- Job: a push button that locks a leg strut's rod into a hip connector. The rod clicks in by itself, and a press from the front frees it.
- Distances run forward from the back wall of the button's bore. The bore is 9.1 mm there and 9.4 at its mouth, at 18.9 mm.
- The rod's tip crosses the bore at 9.9 mm. It has a 3.5 mm neck from 4.7 mm below the bore's axis to 4.7 above, then a 5.5 mm head that tapers to 2.8.
- A return spring, 6.5 mm outside and 5.5 inside, is 5.4 mm long when fitted against the back wall.
- A fixed 2.5 mm pin stands across the button's path at 23.9 mm. Its end is 2.5 mm below the bore's axis.
- Lugs below the button reach forward to 27.4 mm; a gloved thumb must get past them.
- Load: the hanging strut, under 1 kg. The support force pushes the rod in, not out.
- Wet snow; 14,000 a year.

The button has to catch a neck, let a head pass and stay in its bore when the rod is out. I turn it from brass bar, which cuts freely, doesn't rust and slides well in a plain bore.

The body is 9 mm across. A 6.1 mm cross hole sits 1.3 mm ahead of the rod's axis, so its rear edge lies against the neck and under 1 mm of the head. Pressing the button back 1.4 mm brings the hole clear round the 5.5 mm head. The tapered tip does the same when the rod is pushed in.

A 5 mm spigot, 4 mm long, centres the spring and meets the back wall after exactly that 1.4 mm. A blind hole underneath, 4.2 mm wide and 3 deep, takes the fixed pin: 1.7 mm of play allows the stroke but keeps the button in. The 23.5 mm body ends 1.5 mm ahead of the lugs, so it is still just proud when pressed.

The model, in OpenSCAD:

```openscad
// Button. z runs forward from the rear face of its 9 mm body, which lies 5.4 mm ahead of the bore's back wall when the rod is locked; y points up.
// ROD_X, BUTTON_X and RING_X (the fixed pin) are counted from a point 4.1 mm behind that wall.

$fn = 96;
eps = 0.01;

BUTTON_SPRING = [0.5, 6.5, 3, 9, 5.4];
ROD_X = 14;
BUTTON_D = 9;
BUTTON_L = 23.5;
BUTTON_X = 9.5;
BUTTON_STROKE = 1.4;
CATCH_D = 6.1;  // the button's cross hole
NECK_D = 3.5;  // the neck of the rod's tip
KEEPER_D = 4.2;  // the blind hole that takes the fixed pin
KEEPER_DEPTH = 3;
RING_X = 28;
SPIGOT_L = BUTTON_SPRING[4] - BUTTON_STROKE;  // inside the spring; it ends the button's stroke
BUTTON_OUTSIDE = [  // [diameter, z]
    [4.4, -SPIGOT_L],
    [5, 0.3 - SPIGOT_L],
    [5, 0],
    [8.2, 0],
    [BUTTON_D, 0.4],
    [BUTTON_D, BUTTON_L - 0.7],
    [7.6, BUTTON_L]
];

CATCH_Z = ROD_X + (CATCH_D - NECK_D) / 2 - BUTTON_X;  // along the button: the cross hole's edge lies in the tip's neck
KEEPER_Z = RING_X + BUTTON_STROKE / 2 - BUTTON_X;

// A solid piece turned about z, from its outside as [diameter, z].
module turned(outside) {
    rotate_extrude()
        polygon(concat(
            [[0, outside[0][1]]],
            [for (p = outside) [p[0] / 2, p[1]]],
            [[0, outside[len(outside) - 1][1]]]
        ));
}

// The room that a drill leaves, from z = 0 down.
module drilled(d, depth, point = 118) {
    turned([
        [0, -depth - d / 2 * tan(90 - point / 2)],
        [d, -depth],
        [d, eps]
    ]);
}

module button() {
    difference() {
        turned(BUTTON_OUTSIDE);
        translate([0, 0, CATCH_Z])
            rotate([90, 0, 0])
                cylinder(d = CATCH_D, h = BUTTON_D + 2, center = true);
        translate([0, -BUTTON_D / 2, KEEPER_Z])
            rotate([90, 0, 0])
                drilled(KEEPER_D, KEEPER_DEPTH);
    }
}

button();
```
